- The last pinion and shaft of a servo's gear train. It drives the output gear at 4 to 1.
- Heights are from the inner face of the lower bush. The upper bush's inner face is at 12.8 mm. Both bushes are 2.4 mm long with a 2.5 mm bore.
- Output gear: 40 teeth, module 0.4, no profile shift, 20 degrees, from 3.9 to 8.9 mm, at 10.17 mm between centres.
- A driving wheel, 3 mm thick, is fixed on this shaft from 9.4 to 12.4 mm. It is hardened, and its hole is made to suit this part.
- Another wheel, 11.1 mm across, turns 7.42 mm away, from 1.7 to 3.4 mm.
- At stall it carries 0.92 N m, with 425 N tangential at the output gear. It turns at 252 rpm, greased.
- 30,000 a year.

Four to one against 40 teeth means 10 teeth of module 0.4. A shift of 0.45 avoids undercut and fills the centre distance. Teeth and shaft are one piece, since a bore would weaken a root circle of 3.36 mm. With 452 N along the line of action in mid-span, that circle sees about 380 MPa in bending. This calls for 16MnCr5, turned, hobbed, case-hardened and ground on the journals.

- The full teeth are 5.5 mm long and cover the 5 mm face of the output gear.
- At the upper end the same teeth are turned down to 4.43 mm over 3.3 mm, with a lead-in. They press into a toothed hole in the wheel, so the teeth carry the torque. This seat stays soft, to yield to the hard wheel.
- Below them a 3.2 mm shaft clears the wheel beside it.
- The journals are 2.49 mm, with 0.01 mm of play. The shoulders are 12.6 mm apart, which leaves 0.1 mm of float each way.

CAD program (CadQuery, mm):

```python
"""Third pinion, upside down: z = 0 is the upper shoulder, 12.7 above the lower bush's inner face, and z runs down from it."""

import math
import cadquery as cq

LEAD_IN = 0.3  # chamfer on seats and spigots
PRESSURE_ANGLE = 20
COARSE_TEETH = (0.4, 10, 0.45, 5.05, 0.01)  # module, count, shift, tip_d, backlash
PIN_BUSH = (4.5, 2.5)  # d, bore_d
JOURNAL_L = 2.2
JOURNAL_PLAY = 0.01
SMALL_EDGE = 0.2  # chamfer on bushes, journals and toothed holes
LOW_SHOULDER, HIGH_SHOULDER = -0.8, 11.8  # levels of the shoulders, from a plane 0.9 above the lower bush's inner face
FIRST_FACE, SECOND_FACE, THIRD_FACE, FACE_GAP = 0.8, 1.7, 3.0, 0.5
FIRST_Z = LOW_SHOULDER + LEAD_IN
SECOND_Z = FIRST_Z + FIRST_FACE + FACE_GAP
OUTPUT_Z = SECOND_Z + SECOND_FACE + FACE_GAP
THIRD_PINION = (COARSE_TEETH, 4.4, LEAD_IN + THIRD_FACE, HIGH_SHOULDER - OUTPUT_Z, 3.2, HIGH_SHOULDER - LOW_SHOULDER, PIN_BUSH)
SEAT_GRIP = 0.03  # interference over the tips; the flanks are clear by the pinion's backlash


def polar(radius, angle):
    return radius * math.cos(angle), radius * math.sin(angle)


def root_d(teeth):
    module, count, shift = teeth[:3]
    return module * (count - 2.5 + 2 * shift)


def gear_profile(teeth, tip_d=None, foot_d=None):
    """Involute spur teeth, with a tooth on +X; tip_d and foot_d cut them short."""
    module, count, shift, full_tip_d, backlash = teeth
    alpha = math.radians(PRESSURE_ANGLE)
    pitch_r = module * count / 2
    base_r, tip_r, foot_r = pitch_r * math.cos(alpha), (tip_d or full_tip_d) / 2, (foot_d or root_d(teeth)) / 2
    thickness = module * (math.pi / 2 + 2 * shift * math.tan(alpha)) - backlash

    def half_angle(r):
        pressure = math.acos(min(1, base_r / r))
        return thickness / (2 * pitch_r) + math.tan(alpha) - alpha - math.tan(pressure) + pressure

    def on(r, side, turn=0):
        return polar(r, turn + side * half_angle(r))

    start_r, step = max(base_r, foot_r), 2 * math.pi / count
    mid_r = (start_r + tip_r) / 2
    profile = cq.Workplane("XY").moveTo(*on(foot_r, -1))
    for k in range(count):
        turn = k * step
        if foot_r < base_r:
            profile = profile.lineTo(*on(base_r, -1, turn))
        profile = (
            profile.threePointArc(on(mid_r, -1, turn), on(tip_r, -1, turn))
            .threePointArc(on(tip_r, 0, turn), on(tip_r, 1, turn))
            .threePointArc(on(mid_r, 1, turn), on(start_r, 1, turn))
        )
        if foot_r < base_r:
            profile = profile.lineTo(*on(foot_r, 1, turn))
        profile = profile.threePointArc(on(foot_r, 0, turn + step / 2), on(foot_r, -1, turn + step))
    return profile.close()


teeth, seat_d, seat_l, teeth_l, shaft_d, length, bush = THIRD_PINION
tip_d, bore_d = teeth[3], bush[1]

seat_d, journal_d = seat_d + SEAT_GRIP, bore_d - JOURNAL_PLAY

seat = cq.Workplane("XY").circle(seat_d / 2).extrude(seat_l).faces("<Z").chamfer(LEAD_IN)
head = cq.Workplane("XY").workplane(offset=seat_l).circle(tip_d / 2).extrude(teeth_l - seat_l)
toothed = gear_profile(teeth, tip_d=tip_d + SEAT_GRIP).extrude(teeth_l)
shaft = cq.Workplane("XY").workplane(offset=teeth_l).circle(shaft_d / 2).extrude(length - teeth_l)
journals = (
    cq.Workplane("XY")
    .workplane(offset=-JOURNAL_L)
    .circle(journal_d / 2)
    .extrude(length + 2 * JOURNAL_L)
    .faces("<Z or >Z")
    .chamfer(SMALL_EDGE)
)

result = seat.union(head).intersect(toothed).union(shaft).union(journals)
```
